Cap for the far end of a slotted pneumatic barrel; 10,000 a year. Heights in mm from the barrel's underside, depths from its end face.

- Barrel: 45 square; bore 25, 28 up; air passage 5, 9 up; four M5 threads, 32.5 square, centred 22.5 up. Screws: head 9 × 4.3, shank 6, seat 20.5 out.
- The passage feeds a hollow spigot (stub 12.96 × 7), seat mouth 6 inside the bore.
- An M5 × 0.5 needle, set from above, throttles trapped air past the spigot; its tip tapers from 2.6 to 1.4. A ring, 5.96 × 2.8, glued in above it, keeps it from being screwed out.
- A band clamp, 12 wide and 14 long, enters above the bore up to 44.8; a cover strip and its pad, both 11 wide, lie on it up to 45.95. M3 screws press pad and clamp from above, 4.5 and 12 out.
- Foot pins: 3 mm holes at (±19.5, ±9) and (±9, −19.5) from the square's centre.
- Switch cables leave along one side, 22.5 up.

Pressure: 8 bar, cushion peaks near 25.

The cap needs many pockets and several tight seats, so I cast it in A380 and machine its seats, window, threads and fine drillings. It is 25 mm thick, 45 wide and 50 high, with 1° of draft outside and cored pockets that even out the walls.

A 24.9 mm pilot reaches 6 mm into the bore. Its groove, 22.6 mm across, squeezes a 1.5 mm O-ring by 0.3 mm. A spot face 1.2 mm deep does the same round the air passage.

One 4.2 mm drilling from below crosses the passage and runs up to the room behind the spigot; its mouth is tapped M5 for a plug. Trapped air takes a 1.6 mm bleed hole to the needle, passes a 2 mm orifice and returns through a cross drilling. That drilling is made through a G1/8 port in the side, which is then plugged.

The window for the clamp is 12.4 mm wide and leaves almost 3 mm of roof for the M3 threads. A side channel, 12.5 × 3.1 mm at its outer end, lets the cables out.

CAD program (build123d, mm):

```python
"""End cap: x across, y from its outer face toward the barrel, whose end face lies at y = 25, z up from the barrel's underside.
One die casts this cap and the ported one at the near end, so that some ports are cored here but stay blind."""

import math
from collections import namedtuple
from build123d import *

Thread = namedtuple("Thread", "d pitch drill")
M3 = Thread(3, 0.5, 2.5)
M5 = Thread(5, 0.8, 4.2)
M5_FINE = Thread(5, 0.5, 4.5)
G18 = Thread(9.73, 0.907, 8.8)  # ISO 228 G1/8
LEAD_IN = 0.3
BORE = 25
WIDTH = 45
AXIS_Z = 28
CAP_T, CAP_H, CAP_R = 25, 50, 3
BARREL_H = 45
MIDDLE_Z = BARREL_H / 2
SCREW_SQUARE = 32.5
SCREWS = [(sx * SCREW_SQUARE / 2, MIDDLE_Z + sz * SCREW_SQUARE / 2) for sx, sz in ((1, 1), (-1, 1), (-1, -1), (1, -1))]
TRANSFER_Z = 9
BORE_LEAD = 0.6
DRAFT, LONG_DRAFT, CORE_DRAFT, SHORT_DRAFT = 1, 1.5, 2, 5
PORT_ZS = (TRANSFER_Z, 25.5)
SIDE_PORTS, SIDE_THREAD, SIDE_DEPTH = ((9.5, 16.2), (17, AXIS_Z)), 7.5, 8.9
LAND_D = 15
LAND_X = 21.9
POCKET = [(8, 12), (11, 12), (16.2, 14.5), (16.2, 30.5), (11, 33), (8, 33)]
POCKET_DEPTHS, BOSS_R = (10, 21), 6.5  # beside the ports and opposite them
SEAT_D, SEAT_DEPTH, SEAT_MOUTH, SCREW_HOLE = 10.4, 4.5, 7, 6.3
FOOT_SPAN, FOOT_PITCH, FOOT_D, FOOT_DEPTH = 39, 18, 3, 2  # holes that locate a mounting foot
FOOT_HOLES = [(side * x, MIDDLE_Z + z) for side in (1, -1)
              for x, z in ((FOOT_SPAN / 2, FOOT_PITCH / 2), (FOOT_SPAN / 2, -FOOT_PITCH / 2), (FOOT_PITCH / 2, -FOOT_SPAN / 2))[::side]]
CHANNEL_W, CHANNEL_DEPTH = 12.5, 3.5  # lets the switch cables out past the end cap
PILOT_D, PILOT_L = BORE - 0.1, 6
PILOT_Y = CAP_T + PILOT_L
GLAND_D, GLAND_W, GLAND_Y = 22.6, 2, 28.2  # groove for O-ring 22 x 1.5
SPOT_D, SPOT_DEPTH = 11, 1.2  # seat for O-ring 8 x 1.5
WINDOW_W, WINDOW_R, WINDOW_Y, WINDOW_Z = 12.4, 2, 9.5, 47  # takes both bands and their clamps
SET_SCREW_YS = (13, 20.5)
PLENUM_D, PASSAGE_D, CORE_Y = 12.4, 7.8, 7.5  # cored behind the spigot and the transfer passage
PORT_CORE_D, PORT_CORE_DEPTH, SIDE_CORE_X = 8.4, 5, 13.4  # the cores of ports that stay blind in the end cap
CROSS_WAYS, CROSS_END = ((10.7, 14.3), (16, 27)), -2  # y and z of the cross drillings, and the x where they end
CROSS_CORE_D, CROSS_CORE_XS = 3.4, (4.5, 7.5)
LINK_Y = 17
BLANK_TAP = 7.8
NEEDLE_X, NEEDLE_Y = 9.5, 15.5
SEAT_Z, ORIFICE, CHAMBER_D, GUIDE_D, GUIDE_Z, NEEDLE_DRILL_Z, NEEDLE_TAP_Z = 31, 2, 3.6, 4, 34, 38.9, 39.7
BLEED_X, BLEED_Z, BLEED_D = 8, 31.9, 1.6
RELIEFS = [  # side, outline and depth of the cores in the barrel face that even out the walls
    (1, [(7.1, 2.4), (10.9, 2.4), (10.9, 9.3), (7.1, 9.3)], 13),
    (1, [(4.2, 14.8), (7.3, 11.2), (11, 11.2), (13.5, 12.3), (19.5, 12.3), (19.5, 20), (11.8, 20), (8.5, 16.7)], 8.5),
    (-1, [(7.1, 2.4), (10.9, 2.4), (10.9, 8.5), (13.5, 12), (17, 12), (17, 19), (11.5, 19), (8.5, 16.7), (4.2, 14.8), (7.1, 11)], 18),
]
WINDOW_CORE_Y, WINDOW_STOCK = 3, 0.15
STUB_D = 13
STUB_L = 7
RETAINER_D = 6
RETAINER_Z = 47
ABOVE = (Align.CENTER, Align.CENTER, Align.MIN)
X, Y, Z = Vector(1, 0, 0), Vector(0, 1, 0), Vector(0, 0, 1)


def across(y):
    """The sketch plane (x, z) at y; its normal points to -y."""
    return Plane.XZ.offset(-y)


def slope(degrees):
    return math.tan(math.radians(degrees))


def patch(width, low, high, x=0, radius=0, mode=Mode.ADD):
    """A rectangle in the open sketch, centred on x, from low to high."""
    with Locations((x, (low + high) / 2)):
        if radius:
            RectangleRounded(width, high - low, radius, mode=mode)
        else:
            Rectangle(width, high - low, mode=mode)


def outline(points, mode=Mode.ADD):
    """A polygon in the open sketch, whichever way round its corners are listed."""
    turn = sum(a[0] * b[1] - a[1] * b[0] for a, b in zip(points, [*points[1:], points[0]]))
    Polygon(*(points if turn > 0 else points[::-1]), align=None, mode=mode)


def hole(at, way, d, depth, lead=0):
    """A hole in the open part, with a 90 degree lead-in at its mouth."""
    with Locations(Plane(at, z_dir=way)):
        Cylinder(d / 2, depth, align=ABOVE, mode=Mode.SUBTRACT)
        if lead:
            Cone(d / 2 + lead, d / 2 - lead, 2 * lead, align=ABOVE, mode=Mode.SUBTRACT)


def cored_hole(at, way, d, depth, draft=CORE_DRAFT, mode=Mode.SUBTRACT):
    """A cast hole in the open part; it narrows from d at its mouth."""
    with Locations(Plane(at, z_dir=way)):
        Cone(d / 2, d / 2 - depth * slope(draft), depth, align=ABOVE, mode=mode)


def tapped_hole(at, way, thread, depth, drilled):
    hole(at, way, thread.drill, drilled)
    hole(at, way, thread.d, depth, LEAD_IN)


def core(points, y, way, depth, radius=1.4):
    """A cast pocket whose mouth lies at y."""
    with BuildPart() as pocket:
        with BuildSketch(across(y)) as mouth:
            outline(points)
            fillet(mouth.vertices(), radius)
        extrude(amount=depth, dir=way, taper=CORE_DRAFT)
        fillet(pocket.faces().sort_by(Axis((0, 0, 0), way))[-1].edges(), 0.5)
    return pocket.part


def window_section(stock=0):
    """Where both bands enter a cap; its floor carries on the bore's curve."""
    with BuildSketch() as window:
        patch(WINDOW_W - 2 * stock, AXIS_Z, WINDOW_Z - stock)
        with Locations((0, AXIS_Z)):
            Circle(BORE / 2 + 2 * stock, mode=Mode.SUBTRACT)
        fillet(window.vertices(), WINDOW_R - stock)
    return window.sketch


def cap_casting(channel, stock=0):
    """What the die forms of a cap, with any machining stock on the face that meets the barrel; the pilot and its core come on top."""
    face, (y, z) = CAP_T + stock, SIDE_PORTS[0]
    with BuildPart() as pockets:
        for side, depth in zip((1, -1), POCKET_DEPTHS):
            add(core([(side * a, b) for a, b in POCKET], 0, Y, depth, 1.5))
        with BuildSketch(Plane.YZ) as boss:  # the lower side port's boss crosses both pockets
            outline([(y - BOSS_R, 0), (CAP_T, 0), (CAP_T, z + BOSS_R + (CAP_T - y) * slope(CORE_DRAFT)),
                     (y - BOSS_R, z + BOSS_R - BOSS_R * slope(CORE_DRAFT))])
            fillet(boss.vertices().group_by(Axis.X)[0].sort_by(Axis.Y)[-1], BOSS_R)
        extrude(amount=WIDTH, both=True, mode=Mode.SUBTRACT)
    with BuildPart() as seats:
        (x, upper), (_, lower) = SCREWS[0], SCREWS[-1]
        for z in (upper, lower):
            with BuildSketch(across(0)):
                with Locations((x, z)):
                    Circle(SEAT_D / 2)
            extrude(amount=-SEAT_DEPTH, taper=SHORT_DRAFT)
        with BuildSketch(across(0)):
            patch(SEAT_D, upper - SEAT_MOUTH / 2, upper + SEAT_MOUTH / 2, x + SEAT_D / 2)
            patch(SEAT_D + SEAT_MOUTH / 2, lower - SEAT_D, lower + SEAT_MOUTH / 2, x + SEAT_D / 2 - SEAT_MOUTH / 4, SEAT_MOUTH / 2 - 0.5)
        extrude(amount=-SEAT_DEPTH, taper=SHORT_DRAFT)
    with BuildPart() as cap:
        with BuildSketch(across(face)):
            patch(WIDTH, 0, CAP_H, radius=CAP_R)
        extrude(amount=face, taper=DRAFT)
        fillet(cap.faces().sort_by(Axis.Y)[0].edges(), 0.5)
        add([pockets.part, seats.part, seats.part.mirror(Plane.YZ)], mode=Mode.SUBTRACT)
        if channel:
            with BuildSketch(across(0)):
                patch(2 * CHANNEL_DEPTH, MIDDLE_Z - CHANNEL_W / 2, MIDDLE_Z + CHANNEL_W / 2, -WIDTH / 2, 1.5)
            extrude(amount=-face, taper=DRAFT, mode=Mode.SUBTRACT)
        for side, points, depth in RELIEFS:
            add(core([(side * a, b) for a, b in points], face, -Y, depth + stock), mode=Mode.SUBTRACT)
        extrude(across(face) * window_section(WINDOW_STOCK), face - WINDOW_CORE_Y, taper=DRAFT, mode=Mode.SUBTRACT)
        cored_hole((0, face, TRANSFER_Z), -Y, PASSAGE_D, face - CORE_Y, DRAFT)
        for x, z in SCREWS:
            cored_hole((x, SEAT_DEPTH, z), Y, SCREW_HOLE, face - SEAT_DEPTH, -LONG_DRAFT)
        for x, z in FOOT_HOLES:
            cored_hole((x, 0, z), Y, FOOT_D, FOOT_DEPTH)
        for z in PORT_ZS:
            cored_hole((0, 0, z), Y, PORT_CORE_D, PORT_CORE_DEPTH)
        add(side_cores(), mode=Mode.SUBTRACT)
    return cap.part


def side_cores():
    """The pins of the slide that cores both side ports and starts their cross drillings."""
    with BuildPart() as pins:
        for port, way, end in zip(SIDE_PORTS, CROSS_WAYS, CROSS_CORE_XS):
            cored_hole((WIDTH / 2, *port), -X, PORT_CORE_D, WIDTH / 2 - SIDE_CORE_X, DRAFT, Mode.ADD)
            cored_hole((SIDE_CORE_X, *way), -X, CROSS_CORE_D, SIDE_CORE_X - end, mode=Mode.ADD)
    return pins.part


def plenum(stock=0):
    """The cored room behind the spigot, in the open part."""
    cored_hole((0, PILOT_Y + stock, AXIS_Z), -Y, PLENUM_D + 2 * stock * slope(DRAFT), PILOT_Y + stock - CORE_Y, DRAFT)


def side_port(port, way):
    """A G1/8 port in a cap's side with its sealing face, and the cross drilling behind it."""
    hole((WIDTH / 2, *port), -X, LAND_D, WIDTH / 2 - LAND_X)
    tapped_hole((LAND_X, *port), -X, G18, SIDE_THREAD, SIDE_DEPTH)
    hole((LAND_X, *way), -X, M5.drill, LAND_X - CROSS_END)


def machined_cap(channel):
    """A cap with what both ends share: pilot, band window, spigot seat, cushion throttle and upper side port."""
    with BuildPart() as cap:
        add(cap_casting(channel))
        with BuildSketch(Plane.XY.offset(AXIS_Z)) as pilot:
            patch(PILOT_D / 2, CAP_T, PILOT_Y, PILOT_D / 4)
            chamfer(pilot.vertices().group_by(Axis.Y)[-1].sort_by(Axis.X)[-1], BORE_LEAD)
            patch(PILOT_D - GLAND_D, GLAND_Y - GLAND_W / 2, GLAND_Y + GLAND_W / 2, PILOT_D / 2, mode=Mode.SUBTRACT)
        revolve(axis=Axis((0, 0, AXIS_Z), Y))
        plenum()
        extrude(across(WINDOW_Y) * window_section(), CAP_T, dir=Y, mode=Mode.SUBTRACT)
        hole((0, PILOT_Y, AXIS_Z), -Y, STUB_D, STUB_L, LEAD_IN)
        hole((0, CAP_T, TRANSFER_Z), -Y, SPOT_D, SPOT_DEPTH)
        for y in SET_SCREW_YS:
            hole((0, y, CAP_H), -Z, M3.d, CAP_H - BARREL_H, LEAD_IN)
        needle = (NEEDLE_X, NEEDLE_Y, CAP_H)
        hole(needle, -Z, RETAINER_D, CAP_H - RETAINER_Z, LEAD_IN)
        for d, z in ((M5_FINE.d, NEEDLE_TAP_Z), (M5_FINE.drill, NEEDLE_DRILL_Z), (CHAMBER_D, SEAT_Z), (ORIFICE, CROSS_WAYS[1][1])):
            hole(needle, -Z, d, CAP_H - z)
        hole((NEEDLE_X, NEEDLE_Y, NEEDLE_DRILL_Z), -Z, GUIDE_D, NEEDLE_DRILL_Z - GUIDE_Z, (M5_FINE.drill - GUIDE_D) / 2)
        hole((BLEED_X, PILOT_Y, BLEED_Z), -Y, BLEED_D, PILOT_Y - NEEDLE_Y)
        side_port(SIDE_PORTS[1], CROSS_WAYS[1])
    return cap.part


with BuildPart() as cap:
    add(machined_cap(channel=True))
    tapped_hole((0, LINK_Y, 0), Z, M5, BLANK_TAP, AXIS_Z)  # from the transfer passage up to the spigot

result = cap.part
```
